We need the connection between a household heating pipe and the front cover of a heat exchanger.

- Pipe side: a G3/4 union nut (ISO 228) with a flat washer. The nut needs 13 mm to run on.
- Cover side: flat stainless sheet, 1.9 mm thick, with a reamed 20 mm H7 hole, countersunk 0.3 mm outside. Behind it is an 18 mm tunnel on the same axis. Nothing may stand out behind the sheet.
- The part must hold itself square in the hole until a copper braze at about 1,120 °C fixes it.
- The sheet's nearest edge is 14.4 mm from the hole's axis.
- Flow is 15 L/min of heating water at up to 110 °C, with little pressure loss.
- On test, 15 bar on the washer's area pulls it outward with about 700 N.
- Yearly need: 20,000.

The port is a short threaded tube with a collar, so I turn it from 304 tube, which leaves little to bore out. The steel withstands the furnace and matches the cover.

The 18 mm bore continues the tunnel without a step, and 15 L/min runs through it at 1 m/s. The G3/4 thread is 10 mm long and runs out into a 3 mm relief of 23.8 mm diameter, so the nut can travel the full 13 mm up to the collar. The wall at the relief is 2.9 mm; 700 N on its 190 mm² is under 4 MPa. The end is faced flat and gives the washer a seat 2.7 mm wide.

The spigot is 20.05 mm, a light press in the 20 mm hole, and 1.8 mm long, so it ends inside the sheet. A 28 mm collar, 1.5 mm thick, seats on the cover and provides most of the braze area.

CAD program (build123d, mm):

```python
"""Front heating port."""

from build123d import *

HEATING = dict(d=26.44, pitch=1.814, lead_in=1.2, relief=23.8, bore=18, collar=28, hole=20)  # ISO 228 G3/4 male
NIPPLE_L, UNDERCUT_L = 13, 3  # a nut runs right up to the collar
FRONT_COLLAR = 1.5
SPIGOT_L, EDGE = 1.8, 0.3  # the spigots end inside the covers
TIGHT = 0.05  # a light press fit holds each fitting square until it is brazed
ON_BASE = (Align.CENTER, Align.CENTER, Align.MIN)


def port(collar_l, d, pitch, lead_in, relief, bore, collar, hole):
    """The collar seats on z = 0; the flat end takes the washer of a union nut."""
    with BuildPart() as nipple:
        with Locations((0, 0, collar_l + UNDERCUT_L)):
            Cylinder(d / 2, NIPPLE_L - UNDERCUT_L, align=ON_BASE)
        chamfer(nipple.edges().sort_by(Axis.Z)[-1], lead_in)
        Cylinder(relief / 2, collar_l + UNDERCUT_L, align=ON_BASE)
        Cylinder(collar / 2, collar_l, align=ON_BASE)
        with Locations((0, 0, -SPIGOT_L)):
            Cylinder((hole + TIGHT) / 2, SPIGOT_L, align=ON_BASE)
        chamfer(nipple.edges().sort_by(Axis.Z)[0], EDGE)
        Hole(bore / 2)
        chamfer(nipple.edges().filter_by(GeomType.CIRCLE).sort_by(SortBy.RADIUS)[:2], EDGE)
    return nipple.part


result = port(FRONT_COLLAR, **HEATING)
```
